This spring is the sole of a prosthetic foot. Measure from the shank axis.

The footshell leaves room from 67 mm behind to 168 mm ahead, 74 mm wide at the ball (88 mm ahead) and 52 mm at the heel, about 10 mm higher. A web at its front, 8 mm wide and 35 mm long, stands 17.5 mm to the inner side. Two steel sleeves of 7.95 mm come up through the sole 83 mm ahead, 12 mm each side of the centre line, leaning 5° toward the toes. Their 12 mm flanges bear from below. On top are a soft pad, from 78 to 132 mm ahead, and a soft heel wedge, from 13 mm ahead to 25 mm behind. The wedge stands in a rubber seat, bonded to the sole from 25 mm ahead to 35 mm behind.

Each step puts 1,530 N on the ball or 58 mm behind the axis; once it is 4,480 N. Inner and outer toes must move separately. 2,000 a year.

The tail is a cantilever behind the wedge. At 48 mm wide and 4.26 mm thick, 1,530 N on a 33 mm lever gives 350 MPa, and 4,480 N gives 1,020 MPa. Carbon and epoxy prepreg, mostly laid lengthwise, bears about 1,400 MPa.

The wedge is soft, so the moment goes on rising under it, and the leaf grows to 4.8 mm at the crest. The worst place is just ahead of the wedge, where the leaf thins again. If the wedge presses evenly, its force acts 6 mm behind the axis, and the sleeves hold the front with 52/89 of the heel's load. At 18 mm ahead, 65 mm from the sleeves, the moment is then 38 mm times that load. The leaf is 48.6 mm wide and 4.27 mm thick there, so 1,530 N gives 390 MPa and 4,480 N gives 1,150 MPa, which the laminate still bears. Behind the wedge it thins toward the tip, as the moment does. At the ball it is 4.2 mm thick and 71 mm wide.

The plies are cured in a tool that gives both faces, then the outline is routed. A 2 mm slit from the toes to 96 mm ahead of the axis frees the two halves. A 10 mm slot to 128 mm ahead clears the web by 1 mm each side. The sleeve holes are reamed to 8 mm, and flat 12.4 mm seats, about 0.8 mm deep at the centre, take the flanges squarely.

The model, in build123d:

```python
"""Base spring."""

import math
from build123d import *

SLIT_W = 2
BASE_SLIT_END_X = -96
BASE_TOP = [(68, 13.1, 0), (51, 11.9, 120), (1.5, 17.5, 125), (-66, 3.3, 250), (-131.5, 5.4, 550), (-169, 11, 0)]
BASE_UNDER = [(68, 10.8, 0), (50, 9.3, 120), (-5, 12.1, 160), (-65, -1, 250), (-134.5, 1.5, 450), (-169, 7.5, 0)]
TOE_X, HEEL_X = -165, 65
BALL_W, HEEL_W = 71, 48  # for a size 26 footshell
WAIST_X, BALL_X = -24, -72
SANDAL_Y, SANDAL_W, SANDAL_END_X = 17.5, 10, -128
BASE_OUTLINE = [(HEEL_X, HEEL_W / 2, 18), (WAIST_X, HEEL_W / 2, 120), (BALL_X, BALL_W / 2, 120), (TOE_X - 1, BALL_W / 2, 5), (TOE_X + 2, -7, 6),
                (-141, -25.5, 45), (-100, -BALL_W / 2, 100), (BALL_X, -BALL_W / 2, 120), (WAIST_X, -HEEL_W / 2, 120), (HEEL_X, -HEEL_W / 2, 18)]
SCREW_X, SCREW_Y, SCREW_Z, SCREW_LEAN = -84, 12, 17.3, 5  # the sleeves' tips, above the sole, and their lean
SLEEVE_L = 16.5  # from a sleeve's tip down to its flange
SLEEVE_HOLE = 8
FLANGE_SPOT_D = 12.4
WIDE = 100
TOP = (Align.CENTER, Align.CENTER, Align.MAX)


def tan(degrees):
    return math.tan(math.radians(degrees))


def face_line(corners):
    """A line of straights and tangent arcs through corners (x, y, radius)."""
    points, edges = [Vector(c[:2]) for c in corners], []
    here = points[0]
    for before, corner, after, (*_, radius) in zip(points, points[1:], points[2:], corners[1:]):
        come, go = (corner - before).normalized(), (after - corner).normalized()
        reach = radius * tan(come.get_angle(go) / 2)
        if (corner - come * reach - here).length > 1e-6:
            edges.append(Edge.make_line(here, corner - come * reach))
        here = corner + go * reach
        if radius:
            edges.append(Edge.make_tangent_arc(corner - come * reach, come, here))
    if (points[-1] - here).length > 1e-6:
        edges.append(Edge.make_line(here, points[-1]))
    return Wire(edges)


def between(first, second):
    """The area between two faces of leaves, seen from the side."""
    return Face(Wire([*face_line(first).edges(), *face_line(second).edges(),
                      Edge.make_line(first[0][:2], second[0][:2]), Edge.make_line(first[-1][:2], second[-1][:2])]))


def rounded(corners):
    """A closed outline through corners (x, y, radius), facing up."""
    start = tuple((a + b) / 2 for a, b in zip(corners[0], corners[-1]))
    face = Face(face_line([start, *corners, start])).clean()
    return face if face.normal_at().Z > 0 else -face


def strip(front, rear, width, front_r, rear_r=0, rear_width=None):
    """A strip with rounded corners, seen from above."""
    near, far = width / 2, (rear_width or width) / 2
    return rounded([(rear, far, rear_r), (front, near, front_r), (front, -near, front_r), (rear, -far, rear_r)])


def slit(end_x, width=SLIT_W, y=0):
    """A slot from beyond the toes back to end_x."""
    return Pos(0, y) * strip(TOE_X - width, end_x, width, 0, width / 2)


def leaning(x, y, z, lean):
    """A place whose z axis leans toward the toes."""
    return Location((x, y, z), (0, -lean, 0))


SCREW_PLACES = [leaning(SCREW_X, side * SCREW_Y, SCREW_Z, SCREW_LEAN) for side in (-1, 1)]

with BuildPart() as leaf:
    with BuildSketch(Plane.XZ):
        add(between(BASE_TOP, BASE_UNDER))
    extrude(amount=WIDE / 2, both=True)
    with BuildSketch():
        add(rounded(BASE_OUTLINE))
        add(slit(BASE_SLIT_END_X), mode=Mode.SUBTRACT)
        add(slit(SANDAL_END_X, SANDAL_W, SANDAL_Y), mode=Mode.SUBTRACT)
    extrude(amount=WIDE, both=True, mode=Mode.INTERSECT)
    with Locations(*[place * Pos(0, 0, -SLEEVE_L) for place in SCREW_PLACES]):
        Hole(SLEEVE_HOLE / 2, SLEEVE_L)
        Cylinder(FLANGE_SPOT_D / 2, SLEEVE_L, align=TOP, mode=Mode.SUBTRACT)

result = leaf.part
```
